Quarter-turn locks keep the doors of a laser cutter shut. Wanted: the tongue that turns with the lock's plug and catches behind a fixed strip. The datum is the plug's axis.

- The plug ends in a 6 mm square, 3.8 mm long, with an M4 thread in its middle for a button-head screw.
- When locked, the strip's near edge lies 19 mm from the axis; the opening's edge lies at 36 mm and must not be touched.
- The strip's rear face is 0.8 mm in front of the tongue.
- A pupil may pull with 100 N at the lock.
- It is turned many times a day, with bare fingers near it.
- 1600 pieces a year.

A flat tongue 16 mm wide and 4 mm thick is enough, laser cut from S235, tumbled and zinc plated. No bend is needed, because the strip lies just in front of the cam's plane.

The tip is 30 mm from the axis. It overlaps the strip by 11 mm and stays 6 mm short of the opening's edge. A 100 N pull in the middle of that overlap has a lever of 24.5 mm. The weakest place is beside the square hole, where 9.8 mm of width remains: about 94 MPa there.

The hole is 6.2 mm square, so the cam slips on yet turns with the plug. At 4 mm the plate stands 0.2 mm above the end of the plug's square, so the screw clamps the cam and not the square. Corners of 6 mm radius keep it from snagging on fingers.

The model, in build123d:

```python
"""Lock cam."""

from build123d import *

LOCK_SQUARE = 6
CAM_T = 4
CUT = Mode.SUBTRACT


def field(u0, u1, v0, v1, r=0, mode=Mode.ADD):
    """A rectangle of the open sketch, by its edges."""
    with Locations(((u0 + u1) / 2, (v0 + v1) / 2)):
        if r:
            RectangleRounded(abs(u1 - u0), abs(v1 - v0), r, mode=mode)
        else:
            Rectangle(abs(u1 - u0), abs(v1 - v0), mode=mode)


with BuildPart() as cam:
    with BuildSketch():
        field(-8, 8, -8, 30, 6)
        Rectangle(LOCK_SQUARE + 0.2, LOCK_SQUARE + 0.2, mode=CUT)
    extrude(amount=-CAM_T)

result = cam.part
```
